- Lower shell of a child's table robot; it carries everything inside. Datum: centre of the footprint on the table, z up, front at −y.
- Upper shell: meets it at z 59.5; plan 109 x 99, corners 31.5, at the widest level. Its screw seats are at z 57, at (±40, −30) and (±34, 39.5), for 2.2 mm screws from below.
- Drive frame: rests at z 24; 2.9 mm screws at (±43, −18) and (±7, 31). Its post for the lift motor hangs in front of the cell, down to z 10.8 and back to y −17.6.
- Cell: 18.6 x 69, along x, axis at y −6.5, z 13.3.
- Charging board: underside z 18.5, rear edge y 45, 2.2 mm screws at (±9.5, 39.5); opening for the body of a USB-C plug 12.8 x 7 at z 21.35; lamps at x ±9.5, z 20.3.
- Arm openings, shared with the upper shell: 43 x 21, centred on y 9.3, z 59.5. A bezel lines each; its flange, 1.3 thick, lies 0.1 behind the tub's wall and reaches 1.8 past the opening.
- Dark round-headed panels, flush or sunk: front 42 wide to z 52.5, sides 40 wide to z 26.5.
- Rubber foot, 60 x 50 x 1, underneath.
- Indoor use, knocks; 60,000 a year.

The tub has to be a clean outside skin and a chassis at once, so I mould it in ABS as one open cup, with every post standing on the floor and drawn upward. The inside drafts at 0.7° right up to the seam, where the wall is about 1.7 mm; the floor is 2.5.

The shell screws sit deep in tubes that rise to z 57. Each head bears on 2 mm of plastic at z 55, so a 9.5 mm screw is long enough despite the tall shell. The rear tubes are tied to the wall by ribs. Posts at z 24 and 18.5 take frame and charging board. With its rear edge at y 45 the board has no gap behind it, since at its underside the wall stands at y 44.99. I ask the board's designer to end it at y 44.7, which leaves 0.29 mm.

Two saddles carry the cell, and ribs box it in. The panels lie in recesses with at least 1.1 mm of wall behind them and a 0.6 mm bevel round the edge. The front recess's sides run some 30 mm along the draw, up to z 31.5, and would drag on the mould if they were upright; so they open downward by 0.5°, which is 0.27 mm a side at the foot. I ask the panel's designer for the same 0.5° on its sides, or the gap beside it grows by as much. Only the plug opening and the lamp holes cannot be drawn upright, so one slide at the back forms all three.

CAD program (build123d, mm):

```python
"""Body tub."""

import math
from functools import cache
from build123d import *

WALL = 2
RIB = 1.2
DRAFT = 0.7  # on walls that look upright
GAP = 0.15  # round a piece that lies in an opening
PILOT_S, CLEAR_S, BOSS_S = 1.75, 2.5, 4.4  # for 2.2 mm thread-forming screws
PILOT_L = 2.3
BOSS_L = 5.8
SINK_D, TUBE_D = 4.8, 7.2  # screw wells of the shells, at their narrow end
BODY_W, BODY_D, BODY_CORNER = 109, 99, 31.5
PAD_T = 1
BOTTOM_R, FLANK_R, DOME_R, CROWN_R = 24, 140, 43, 18.5
FLANK_TURN, DOME_TURN = 8.5, 39
WAIST_Z, SEAM_Z = 40, 59.5
FLOOR_T = 2.5
TUB_INSET = 3.5  # from the waist to the foot of the drafted inside wall
PANEL_BACK = 1.1
PANEL_BEVEL = 0.6
BELLY_R, BELLY_TOP, BELLY_END = 21, 52.5, 29
BELLY_DRAFT = 0.5  # on the long sides of the front recess, which open downward
ARCH_R, ARCH_TOP, ARCH_END = 20, 26.5, 34
BODY_SCREWS = [(side * x, y) for x, y in ((40, -30), (34, 39.5)) for side in (1, -1)]
BODY_SCREW_Z = 55
WINDOW_Y, WINDOW_L, WINDOW_H, WINDOW_R = 9.3, 43, 21, 8
BEZEL_BACK = 32.8
BEZEL_FLANGE = 1.8
DECK_Z = 24
FRAME_SCREWS = [(side * x, y) for x, y in ((43, -18), (7, 31)) for side in (1, -1)]
CELL_D, CELL_L, CELL_Y, CELL_Z = 18.6, 69, -6.5, 13.3
FOAM_X = 20
BOARD_T = 1.2
PORT_Z = 18.5
PORT_BACK = 45
PORT_SCREWS = [(9.5, 39.5), (-9.5, 39.5)]
USB_W, USB_H, USB_RISE = 12.8, 7, 1.65  # opening for the overmould of a USB-C plug
LAMP_X, LAMP_D, LAMP_RISE = 9.5, 2, 0.6  # the charging lamps beside it
USB_Z = PORT_Z + BOARD_T + USB_RISE


def lean(height, draft=DRAFT):
    return abs(height) * math.tan(math.radians(draft))


def contour(start, heading, steps, inset=0):
    """A smooth profile in the XZ plane: each step is a length, or (radius, degrees) to the left. inset moves all of it to the left."""
    way = lambda a: Vector(math.cos(math.radians(a)), 0, math.sin(math.radians(a)))
    at, edges = Vector(start[0], 0, start[1]), []
    for step in steps:
        if isinstance(step, tuple):
            radius, turn = step
            centre = at + way(heading + 90) * radius
            edges.append(Edge.make_three_point_arc(*(centre + way(heading - 90 + turn * k) * (radius - inset) for k in (0, 0.5, 1))))
            at, heading = centre + way(heading - 90 + turn) * radius, heading + turn
        else:
            first = at + way(heading + 90) * inset
            edges.append(Edge.make_line(first, first + way(heading) * step))
            at += way(heading) * step
    return edges


def swept(plan, profile):
    """The solid that a profile (x outward from the outline, z up) gives when it runs round a smooth plan of lines and arcs."""
    plan, bands = plan.faces()[0], [[] for _ in profile]
    for edge in plan.outer_wire().edges():
        start, along = edge @ 0, edge % 0
        out = along.cross(Vector(0, 0, 1))
        out = -out if plan.is_inside(edge @ 0.5 + (edge % 0.5).cross(Vector(0, 0, 0.05))) else out
        place = Plane(start, x_dir=out, z_dir=(0, 0, 1)).location
        for band, part in zip(bands, profile):
            if edge.geom_type == GeomType.LINE:
                band.append(Face.extrude(part.moved(place), edge @ 1 - start))
            else:
                axis = Axis(edge.arc_center, (start - edge.arc_center).cross(along))
                band.append(Face.revolve(part.moved(place), math.degrees(edge.length / edge.radius), axis))
    caps = [Face(Wire([min(face.edges(), key=lambda e: abs((e @ 0.5).Z - z)) for face in band])) for band, z in ((bands[0], (profile[0] @ 0).Z), (bands[-1], (profile[-1] @ 1).Z))]
    return Solid(Shell([*caps, *(face for band in bands for face in band)])).fix()


def post(at, root, tip, d, draft=DRAFT):
    """A drafted boss or core pin along z; d is its diameter at the tip."""
    place = Plane((*tuple(at)[:2], root), z_dir=(0, 0, math.copysign(1, tip - root)))
    if not draft:
        return Solid.make_cylinder(d / 2, abs(tip - root), place)
    return Solid.make_cone(d / 2 + lean(tip - root, draft), d / 2, abs(tip - root), place)


def pilot(at, mouth, end, d):
    """A drafted hole for a thread-forming screw, with a lead-in; d is its diameter half way down."""
    half = lean(end - mouth, 0.6)
    return post(at, mouth, end, d - half, 0.6) + post(at, mouth, mouth + math.copysign(0.3, end - mouth), d + half - 0.1, 45)


def rib(x, y, root, tip, draft=DRAFT):
    """A drafted rib or block along z; x and y are its spans at the tip."""
    (x0, x1), (y0, y1) = sorted(x), sorted(y)
    ring = lambda more, z: Wire.make_polygon([(x0 - more, y0 - more, z), (x1 + more, y0 - more, z), (x1 + more, y1 + more, z), (x0 - more, y1 + more, z)])
    return Solid.make_loft([ring(lean(tip - root, draft), root), ring(0, tip)], ruled=True)


def drafted(plan, root, tip, draft=DRAFT):
    """A smooth plan, true at the root, drawn along z; it narrows toward the tip."""
    ends = sorted([(root, 0), (tip, -lean(tip - root, draft))])
    return swept(plan, [Edge.make_line(*((x, 0, z) for z, x in ends))])


@cache
def rounded(width, depth, corner):
    with BuildSketch() as plan:
        RectangleRounded(width, depth, corner)
    return plan.sketch


@cache
def stadium(spine, radius):
    with BuildSketch() as plan:
        SlotCenterToCenter(spine, 2 * radius)
    return plan.sketch


@cache
def body_skin(inset=0):
    """The body: a rounded bottom, flanks that swell to the waist, and a dome."""
    rise = WAIST_Z - PAD_T - BOTTOM_R + lean(BOTTOM_R) - lean(FLANK_R)
    steps = [(BOTTOM_R, 90 - DRAFT), rise, (FLANK_R, FLANK_TURN), (DOME_R, DOME_TURN), (CROWN_R, 80 - FLANK_TURN - DOME_TURN)]
    return swept(rounded(BODY_W, BODY_D, BODY_CORNER), contour((-BOTTOM_R - lean(rise), PAD_T), 0, steps, inset))


@cache
def tub_room(grow=0, top=SEAM_Z + 1):
    """The inside of the tub, drafted all the way to the seam."""
    radius = BOTTOM_R - FLOOR_T
    steps = [(radius, 90 - DRAFT), top - PAD_T - BOTTOM_R + lean(radius)]
    return swept(rounded(BODY_W, BODY_D, BODY_CORNER), contour((-TUB_INSET - radius, PAD_T + FLOOR_T), 0, steps, -grow))


def arch(plane, radius, top, start, draft=0):
    """A round-headed opening, open below, from start outward along the plane's normal."""
    plan = stadium(60, radius).rotate(Axis.Z, 90).translate((0, top - radius - 30))
    return plane * drafted(plan, start, 70, draft)


def belly_arch(more=0, draft=0):
    """The front opening, like an arch, but its sides open downward from the round head, along the mould's draw."""
    radius, middle, tilt = BELLY_R + more, BELLY_TOP - BELLY_R, BELLY_DRAFT
    with BuildSketch() as plan:
        with BuildLine():
            head = CenterArc((0, middle), radius, tilt, 180 - 2 * tilt)
            foot = CenterArc((0, middle - 60), radius + 60 * math.sin(math.radians(tilt)), 180 - tilt, 180 + 2 * tilt)
            Line(head @ 1, foot @ 0)
            Line(foot @ 1, head @ 0)
        make_face()
    return Plane.XZ * drafted(plan.sketch, BELLY_END - more, 70, draft)


def side_arch(more=0, draft=0):
    return arch(Plane.YZ, ARCH_R + more, ARCH_TOP + more, ARCH_END - more, draft)


def window(more=0, inner=BEZEL_BACK, outer=70):
    """The left arm opening, along x; it narrows inward."""
    more += lean(outer - BODY_W / 2)
    return Plane((0, WINDOW_Y, SEAM_Z), x_dir=(0, 1, 0), z_dir=(1, 0, 0)) * drafted(rounded(WINDOW_L + 2 * more, WINDOW_H + 2 * more, WINDOW_R + more), outer, inner)


def meeting(edges, *solids):
    """Those of the edges that lie in the skin of each solid."""
    return [edge for edge in edges if all(solid.shells()[0].distance_to(edge @ 0.5) < 0.01 for solid in solids)]


def both(solid):
    return [solid, solid.mirror(Plane.YZ)]


def screw_wells(places, head_z, through=5):
    """Wells for screws that go in from below, with their clearance holes."""
    return [post(at, head_z - 60, head_z, SINK_D, 0.55) + post(at, head_z - 1, head_z + through, CLEAR_S, 0) for at in places]


def usb_opening():
    return Plane((0, 0, USB_Z), x_dir=(-1, 0, 0), z_dir=(0, 1, 0)) * drafted(rounded(USB_W + 1, USB_H + 1, 3), 80, PORT_BACK - 0.5)


def lamp_holes():
    return both(Plane.XZ * post((LAMP_X, PORT_Z + BOARD_T + LAMP_RISE), -80, 0.5 - PORT_BACK, LAMP_D, 0))


clip, top = tub_room(0.6, SEAM_Z + 5), BODY_SCREW_Z + WALL
front, rear, end = CELL_Y - CELL_D / 2 - 0.25, CELL_Y + CELL_D / 2 + 0.25, CELL_L / 2 + 0.3
with BuildPart() as inside:  # what stands on the floor
    add([post(at, 0, top, TUBE_D, 0.55) for at in BODY_SCREWS])
    for x, y in BODY_SCREWS[2:]:  # the rear tubes are tied to the wall
        add(rib((-2, 2), (0, 9), 0, top - 1).rotate(Axis.Z, -math.copysign(27, x)).translate((x, y)))
    add([post(at, 0, DECK_Z, BOSS_L) for at in FRAME_SCREWS])
    add([post(at, 0, PORT_Z, BOSS_S) for at in PORT_SCREWS])
    for y, high in ((front - RIB, DECK_Z - 2), (rear, CELL_Z + 3)):  # the cell's trough; its front wall screens the cell from the lift motor's post
        add(rib((-end - 2, end + 2), (y, y + RIB), 0, high))
    for side in (1, -1):
        add(rib((side * FOAM_X, side * (FOAM_X + RIB)), (front - 0.5, rear + 0.5), 0, CELL_Z - 4))  # saddles of the cell
        add(rib((side * end, side * (end + RIB)), (front - 0.5, rear + 0.5), 0, CELL_Z + 3))
        for y in (-1, 6):  # ribs that hold the bezel's flange against the wall
            add(rib((side * 48.4, side * 55), (y, y + 0.9), 10, SEAM_Z - WINDOW_H / 2 - 0.2, 0.55))
    add(Plane.YZ * post((CELL_Y, CELL_Z), -CELL_L / 2, CELL_L / 2, CELL_D, 0), mode=Mode.SUBTRACT)
    add(both(rib((49.6, 60), (-5, 12), SEAM_Z, SEAM_Z - WINDOW_H / 2 - BEZEL_FLANGE - 0.3)), mode=Mode.SUBTRACT)
    add(clip, mode=Mode.INTERSECT)
with BuildPart() as tub:
    add(body_skin())
    split(bisect_by=Plane.XY.offset(SEAM_Z), keep=Keep.BOTTOM)
    add(tub_room(), mode=Mode.SUBTRACT)
    for recess in (belly_arch(GAP), *both(side_arch(GAP))):
        add(recess - tub_room(PANEL_BACK), mode=Mode.SUBTRACT)
        chamfer(meeting(tub.edges(), body_skin(), recess), PANEL_BEVEL)
    add(both(window(GAP, 44)), mode=Mode.SUBTRACT)
    add([usb_opening(), *lamp_holes()], mode=Mode.SUBTRACT)
    add(inside.part)
    add(screw_wells(BODY_SCREWS, BODY_SCREW_Z), mode=Mode.SUBTRACT)
    add([pilot(at, DECK_Z, DECK_Z - 14, PILOT_L) for at in FRAME_SCREWS], mode=Mode.SUBTRACT)
    add([pilot(at, PORT_Z, PORT_Z - 8, PILOT_S) for at in PORT_SCREWS], mode=Mode.SUBTRACT)

result = tub.part
```
